- A tong has two of these, mirrored about its centreline, 600 a year. Each turns a roller's push into jaw force.
- Datum: pivot centre, mid-thickness; X forward, Y outward. The centreline is at Y −10.
- Plates 15 mm apart, with a 0.15 shim on each side. Bush: 14.04 mm outside, pressed in.
- Roller: 11 x 7.8 mm, on a pressed 5 mm axle at X −59, Y 9.5. A wedge works on its inner side with 819 N.
- Jaw tool: seat at X 12, slot 12 wide and 3.2 deep, centred at Y 2.5, one M5 screw.
- Spring: 5.5 mm across, lying crosswise, 1.6 to 7.1 mm above mid-thickness, on a pressed 3 mm pin at X −25, Y 8.
- Sensor pin, 2 mm, in the upper face at X 10: Y −6 on one side of the tong, Y 3 on the other.
- Moment: 49 N m, proof 61; up to 97 if only one jaw meets work. Bending uses up piston travel.

Turning one shape over serves both sides, so 600 alike can be milled instead of two sets of 300. For this, each face gets a spring pocket and one sensor-pin hole, at Y −6 and Y 3.

Stiffness decides for steel. 42CrMo4 is machined as sold at 30 HRC, which avoids distortion from hardening, and is nickel plated with the bores masked.

- **Thickness:** 14.5 mm leaves 0.2 mm of end play between the shims.
- **Fork:** 8 mm wide, with 3.25 mm cheeks for the axle. Its floor slants by 45° to clear the roller.
- **Pockets:** 9 mm wide, with a 3 mm web between them for the spring pin. This is the weakest section: 26 N m gives about 110 MPa, and a one-sided cut twice that.
- **Boss:** 9.8 mm radius stays 0.2 mm off the centreline.
- **Tenon:** 11.92 mm wide and 3 high, so the tool seats on the lever's end and not in its slot.

CAD program (CadQuery, mm):

```python
"""Lever. Origin on the pivot, half way through the thickness."""

from math import acos, atan2, cos, degrees, hypot, radians, sin, tan
import cadquery as cq

CORE = {3: 2.5, 4: 3.3, 5: 4.2}
POINT = 140
LEAD = 0.3
WIDTH = 50
PIVOT_Y = 10
BUSH_SEAT = 14
LEVER_T, TAIL_L, HEAD_L, BOSS_R = 14.5, 64, 12, 9.8
BACK_Y = WIDTH / 2 - PIVOT_Y
TENON_Y, TENON_W, TENON_H = 2.5, 12, 3
TENON_PLAY = 0.08
TOOL_THREAD_H, TOOL_DRILL_H = 7, 10.5  # drilled through to the bush
ROLLER_X = -59
ROLLER_Y = 9.5
AXLE_D = 5
REAM_UNDER = 0.01  # holes of the pressed pins, so that the smallest pin still grips
FORK_W, FORK_L = 8, 8.8
FORK_SLANT = 45
SWITCH_X = 10
SWITCH_D = 2
SWITCH_H = 3
SWITCH_BORE, SWITCH_DRILL_H = SWITCH_D + 0.03, SWITCH_H + 0.6  # with room for retaining compound
SWITCH_YS = {1: -6, -1: 3}  # turned over, one lever serves both sides
POCKET_X, POCKET_Y, POCKET_W, POCKET_R, WEB_T = -26, 7.5, 9, 1, 3
ANCHOR_X, ANCHOR_Y, ANCHOR_D = -25, 8, 3  # the upper plate keeps the eyes on these pins


def polar(centre, radius, angle):
    return centre[0] + radius * cos(radians(angle)), centre[1] + radius * sin(radians(angle))


def point_h(d, angle):
    return d / 2 / tan(radians(angle / 2))


LEVER_BORES = [  # x, y, diameter, thickness of the lever there
    (0, 0, BUSH_SEAT, LEVER_T),
    (ROLLER_X, ROLLER_Y, AXLE_D - REAM_UNDER, LEVER_T),
    (ANCHOR_X, ANCHOR_Y, ANCHOR_D - REAM_UNDER, WEB_T),
]


def turned(points):
    """Revolves a closed profile of (radius, z) points about the z axis."""
    return cq.Workplane("XZ").polyline(points).close().revolve(360, (0, 0), (0, 1))


def drilling(d, depth, thread=0, thread_depth=0, point=POINT):
    """The room of a blind hole below z = 0, with its drill point and its thread or chamfered mouth."""
    if thread:
        mouth = [(thread / 2, 0), (thread / 2, -thread_depth), (d / 2, -thread_depth)]
    else:
        mouth = [(d / 2 + LEAD, 0), (d / 2, -LEAD)]
    return turned([(0, 0), *mouth, (d / 2, -depth), (0, -depth - point_h(d, point))])


def bore(d, thickness):
    """The room of a through hole centred on z = 0, with both mouths chamfered."""
    h = thickness / 2
    return turned([
        (0, -h), (d / 2 + LEAD, -h), (d / 2, LEAD - h),
        (d / 2, h - LEAD), (d / 2 + LEAD, h), (0, h),
    ])


def lever_outline():
    """Counter-clockwise corners; a third number is the radius of the arc that ends there."""
    roller, tail_r = (ROLLER_X, ROLLER_Y), TAIL_L + ROLLER_X
    normal = degrees(atan2(ROLLER_Y, ROLLER_X) + acos((BOSS_R - tail_r) / hypot(*roller)))
    low, high = (TENON_Y + side * (TENON_W - TENON_PLAY) / 2 for side in (-1, 1))
    tenon = [(HEAD_L, low), (HEAD_L + TENON_H, low), (HEAD_L + TENON_H, high), (HEAD_L, high)]
    tail = [(-TAIL_L, BACK_Y), (-TAIL_L, ROLLER_Y), (*polar(roller, tail_r, normal), tail_r)]
    boss = [polar((0, 0), BOSS_R, normal), (0, -BOSS_R, BOSS_R)]
    return [(HEAD_L, -BOSS_R), *tenon, (HEAD_L, BACK_Y), *tail, *boss]


corners = lever_outline()
pocket = (
    cq.Workplane("XY")
    .center(0, -BACK_Y)
    .slot2D(2 * BACK_Y + POCKET_W, POCKET_W, 90)
    .extrude(LEVER_T)
    .faces("<Z")
    .edges()
    .fillet(POCKET_R)
    .translate((POCKET_X, POCKET_Y, WEB_T / 2))
)
fork = (
    cq.Workplane("XY")
    .box(WIDTH, 2 * WIDTH, FORK_W)
    .translate((-WIDTH / 2, 0, 0))
    .rotate((0, 0, 0), (0, 0, 1), FORK_SLANT)
    .translate((FORK_L - TAIL_L, BACK_Y, 0))
)

outline = cq.Workplane("XY").moveTo(*corners[0])
for end in corners[1:]:
    if len(end) == 3:
        outline = outline.radiusArc(end[:2], -end[2])
    else:
        outline = outline.lineTo(*end)
lever = outline.close().extrude(LEVER_T / 2, both=True)
lever = lever.faces(">X").edges().chamfer(LEAD)
lever = lever.cut(fork).cut(pocket).cut(pocket.mirror("XY"))
for x, y, d, thickness in LEVER_BORES:
    lever = lever.cut(bore(d, thickness).translate((x, y, 0)))
for face, y in SWITCH_YS.items():
    lever = lever.cut(
        drilling(SWITCH_BORE, SWITCH_DRILL_H)
        .rotate((0, 0, 0), (1, 0, 0), 90 - 90 * face)
        .translate((SWITCH_X, y, face * LEVER_T / 2))
    )
lever = lever.cut(
    drilling(CORE[5], TOOL_DRILL_H, 5, TOOL_THREAD_H)
    .rotate((0, 0, 0), (0, 1, 0), 90)
    .translate((HEAD_L + TENON_H, TENON_Y, 0))
)

result = lever
```
